Each upper arm of a small robot is closed by two covers, one above and one below. Datum: shoulder joint's upright axis and the arm's middle plane; x outward, mm.

- Bracket: faces 18.15 above and below the middle plane, each with two holes at x 30, y ±8, over M2 threads in the servo.
- Shoulder fork: 22 wide, legs' outer faces up to 23.1 from the middle plane, screw heads up to 24.7. It turns 85° each way about the datum axis and must pass. A flat lead 1.3 thick may lie on it.
- The forearm turns about x 68 and comes in to x 45.
- Inside the covers: the servo's sleeve, 34 wide up to x 21 and 29 wide up to x 36, and the elbow's fork, 22 wide, on the bracket's end at x 41. Below, the elbow's flat lead runs outward between the bracket's two holes.
- On the chest side, stay within 25 of the axis.
- Load: hands that grip the arm. A leaning hand's weight goes through the bracket.
- 12,000 a year, for both arms, above and below.

Both faces of the bracket are alike, so a cover that is the same on both sides of its centre line fits all four places. One mould then makes all 12,000 a year, in ABS with a 2 mm wall.

The fork decides the shape. Up to x = 21.5 mm the side walls are cut away below 24.7 mm, and only a rounded lobe is left over the joint. Its edge passes the fork's leg at 24.7 − 23.1 = 1.6 mm, enough for the 1.3 mm lead. Inside, the lobe is 28 mm high over the axis, clear of the screw heads. Farther out, the walls come down to the middle plane and meet the other cover.

The lobe rises to 30 mm over the joint and is 31 mm wide at its edge there. The cover is 42 mm wide where the walls begin, and narrows to x = 42 mm, short of the forearm's sweep. Two bosses stand on the bracket, with 4.4 mm wells that sink the screw heads.

The model, in CadQuery:

```python
"""Upper arm cover."""

import math
import cadquery as cq

WALL = 2
SERVO = (45, 25, 32)
BRACKET_PLAY = 0.3
ARM_SCREW_X = 30
SERVO_SCREW_Y = 8
SHEET = 2
BRACKET_TOP = (SERVO[2] + BRACKET_PLAY) / 2 + SHEET
LOBE = [(-22, 10, 15, 3), (-17, 15.5, 23.6, 3), (-10, 19.3, 28.3, 3), (0, 21, 30, 3)]
UPPER_COVER = [*LOBE, (16, 21, 28.5, 3), (30, 20.5, 26.5, 3.2), (38, 20, 25.5, 3.4), (42, 18.5, 23.8, 3.4)]
LOBE_Z, ARM_WINDOW = 24.7, 21.5  # the lobes pass the forks at more than a lead's thickness


def slope(angle):
    return math.tan(math.radians(angle))


def posts(spots, d, start, end, draft=0.0):
    """Round pins along Z, d across at start, widening by draft toward end."""
    length = end - start
    if draft:
        pin = cq.Solid.makeCone(d / 2, d / 2 + length * slope(draft), length)
    else:
        pin = cq.Solid.makeCylinder(d / 2, length)
    return cq.Workplane("XY", origin=(0, 0, start)).pushPoints(spots).eachpoint(pin, True)


def arch(x, half, high, power, lean=0.0, below=0.0):
    """Half a section across X: 2 x half wide at z = 0, leaning in from there for draft, and running on below. Power 2 is an ellipse, 3 is fuller."""
    turns = [k * math.pi / 400 for k in range(401)]
    rise = [abs(math.sin(t)) ** (2 / power) if 0 < k < 400 else 0 for k, t in enumerate(turns)]
    lean *= abs(high)
    fine = [
        cq.Vector(x, (half - lean * r) * math.copysign(abs(math.cos(t)) ** (2 / power), math.cos(t)), high * r)
        for t, r in zip(turns, rise)
    ]
    run = [0]
    for a, b in zip(fine, fine[1:]):
        run.append(run[-1] + (b - a).Length)
    points, i = [fine[0]], 0
    for k in range(1, 12):
        s = run[-1] * k / 12
        while run[i + 1] <= s:
            i += 1
        points.append(fine[i] + (fine[i + 1] - fine[i]) * ((s - run[i]) / (run[i + 1] - run[i])))
    points.append(fine[-1])
    ways = [cq.Vector(0, -lean, way * high).normalized() * (run[-1] / 12) for way in (1, -1)]
    marks = [float(k) for k in range(13)]
    if below:
        points = [points[0] - ways[0] * below, *points, points[-1] + ways[1] * below]
        marks = [-below, *marks, 12 + below]
    return cq.Edge.makeSpline(points, tangents=ways, parameters=marks, scale=False)


def stations(rows, inset, past):
    """Rows at even steps on curves that never overshoot, moved inward by inset; open ends run on by past."""

    def rate(k, i):
        a, b = rows[max(k - 1, 0)], rows[min(k + 1, len(rows) - 1)]
        return (b[i] - a[i]) / (b[0] - a[0])

    laid = [(r[0], *(r[i] - inset * math.hypot(1, rate(k, i)) for i in (1, 2)), r[3]) for k, r in enumerate(rows)]

    def onward(k, step):
        return (laid[k][0] + step, *(laid[k][i] + step * rate(k, i) for i in (1, 2)), laid[k][3])

    laid = [onward(0, -past), *laid[1:-1], onward(len(rows) - 1, past)]
    steps = [math.hypot(b[0] - a[0], max(abs(b[1] - a[1]), abs(b[2] - a[2]))) for a, b in zip(laid, laid[1:])]
    rates = [[(v - u) / h for u, v in zip(a, b)] for a, b, h in zip(laid, laid[1:], steps)]
    slopes = [
        rates[0],
        *([2 * p * q / (p + q) if p * q > 0 else 0 for p, q in zip(a, b)] for a, b in zip(rates, rates[1:])),
        rates[-1],
    ]
    out, count = [], 24
    for i in range(count):
        s, k = i * sum(steps) / (count - 1), 0
        while k < len(steps) - 1 and s > steps[k]:
            s, k = s - steps[k], k + 1
        t, h = s / steps[k], steps[k]
        out.append([
            (1 + 2 * t) * (1 - t) ** 2 * a + t * (1 - t) ** 2 * h * p + t * t * (3 - 2 * t) * b + t * t * (t - 1) * h * q
            for a, b, p, q in zip(laid[k], laid[k + 1], slopes[k], slopes[k + 1])
        ])
    return out


def hull(rows, inset=0.0, past=0.0):
    """Half a sculpted body over z = 0. With past it is a room: it runs past the ends and the parting."""
    wires = []
    for x, half, high, power in stations(rows, inset, past):
        top = arch(x, half, high, power, slope(1.5), 0.4 if past else 0.0)
        wires.append(cq.Wire.assembleEdges([top, cq.Edge.makeLine(top.endPoint(), top.startPoint())]))
    return cq.Workplane(obj=cq.Solid.makeLoft(wires))


def arm_window():
    x, z = ARM_WINDOW, LOBE_Z
    return (
        cq.Workplane("XZ")
        .polyline([(x + 0.4, -2), (x - 1.2, z), (-30, z), (-30, -2)])
        .close()
        .extrude(30, both=True)
        .edges("|Y").edges(">Z").edges(">X")
        .fillet(9)
    )


def arm_cover(rows):
    spots, seat = [(ARM_SCREW_X, s * SERVO_SCREW_Y) for s in (-1, 1)], BRACKET_TOP
    room = hull(rows, WALL, 1).cut(posts(spots, 7, seat, 40, 1))
    return (
        hull(rows)
        .cut(room)
        .cut(arm_window())
        .cut(posts(spots, 4.4, seat + 1.5, 40, 1))  # screw wells
        .cut(posts(spots, 2.4, seat - 1, seat + 3))
    )


result = arm_cover(UPPER_COVER)
```
